Inside each pole of a 63 A breaker, a swinging arm closes on a fixed silver tip. Origin is its pivot, with the carrier upright; dimensions in mm.

- Pivot pin: diameter 2. Neighbouring hubs leave 2.2 for thickness.
- Fixed tip: face at x -2, centred at y -18.4, 4 high and 5 wide. The arm is pushed back 8° when closed.
- Spring: bore 3.0, foot at (8.1, 0), pushing toward -y with up to 25 N.
- Carrier peg: diameter 2.6 at (9, -4.1); it limits the arm when open.
- Flexible braid: 10 mm² copper, joined behind the arm between y -4 and -8.
- Trip paddle: front side, x -5.8 to -4.6, y -12 to -8.
- With the carrier opened 27°, the arm's end must come near an arc runner at (9.1, -23.2).

Keep current below 8 A/mm². Make 200,000 a year.

At 63 A and 8 A/mm² the arm needs 7.9 mm² of copper. I blank it from 2 mm ETP copper, which leaves 0.1 mm on each side between the hubs. The narrowest live section is about 4.3 mm wide, so 63 / 8.5 gives 7.4 A/mm².

A rounded nose meets the silver tip. Above it the front edge steps back to x -2.7 and leaves room for the trip paddle. The end continues past the nose to about 23 mm radius, roughly 2 mm from the runner when open, so the arc can move across.

A short tail rests on the carrier peg. Its 2 mm square-section tab enters the spring. The 25 N spring gives 25 x 8.1 / 18.4 = 11 N at the tip. The braid joins a straight back edge below the pivot, which keeps load current out of the 2.2 mm eye. Silver plating keeps the contact surface conductive.

The part in build123d (millimetres):

```python
"""Moving contact."""

from build123d import *

DRAFT = 0.75  # of moulded walls
CUT = Mode.SUBTRACT
PIVOT_D = 2
PEG, PEG_R = (9, -4.1), 1.3
TAIL = PEG[1] + PEG_R
SPRING_P, SPRING_Q = 8.1, 0
ARM_T, ARM_BACK, ARM_WELD = 2, 2.4, (-4.2, -7.7)
ARM = [(-3.6, 3.6, 3), (-3.6, -2.5, 2), (-2.7, -5, 2), (-2.7, -15.1, 1), (-5.3, -18.2, 2.5), (-1.3, -23, 1), (0.7, -22.5, 1), (ARM_BACK, ARM_WELD[1] - 0.3, 3),
       (ARM_BACK, TAIL, 0.8), (10.3, TAIL, 0.8), (10.3, SPRING_Q, 0.3), (SPRING_P + 1, SPRING_Q), (SPRING_P + 1, SPRING_Q + 1.6, 0.5),
       (SPRING_P - 1, SPRING_Q + 1.6, 0.5), (SPRING_P - 1, SPRING_Q), (3.4, SPRING_Q), (3.4, 3.6, 2)]


def outline(points):
    """A face from its corners; a third number rounds that corner."""
    if sum(a[0] * b[1] - b[0] * a[1] for a, b in zip(points, points[1:] + points[:1])) < 0:
        points = points[::-1]
    with BuildSketch() as face:
        Polygon(*[p[:2] for p in points], align=None)
        for x, y, *radius in points:
            if radius:
                fillet(face.vertices().sort_by_distance((x, y, 0))[0], radius[0])
    return face.sketch


def prism(face, start, end, taper=DRAFT):
    """A face or outline extruded from z = start to end, and drafted toward end."""
    with BuildPart() as body:
        extrude(outline(face) if isinstance(face, list) else face, abs(end - start), dir=(0, 0, 1))
        if taper:
            draft(body.faces() - body.faces().filter_by(Plane.XY), Plane.XY, taper)
    return (body.part.mirror(Plane.XY) if end < start else body.part).moved(Pos(0, 0, start))


with BuildPart() as arm:
    add(prism(ARM, -ARM_T / 2, ARM_T / 2, 0))
    Cylinder(PIVOT_D / 2 + 0.1, ARM_T, mode=CUT)

result = arm.part
```
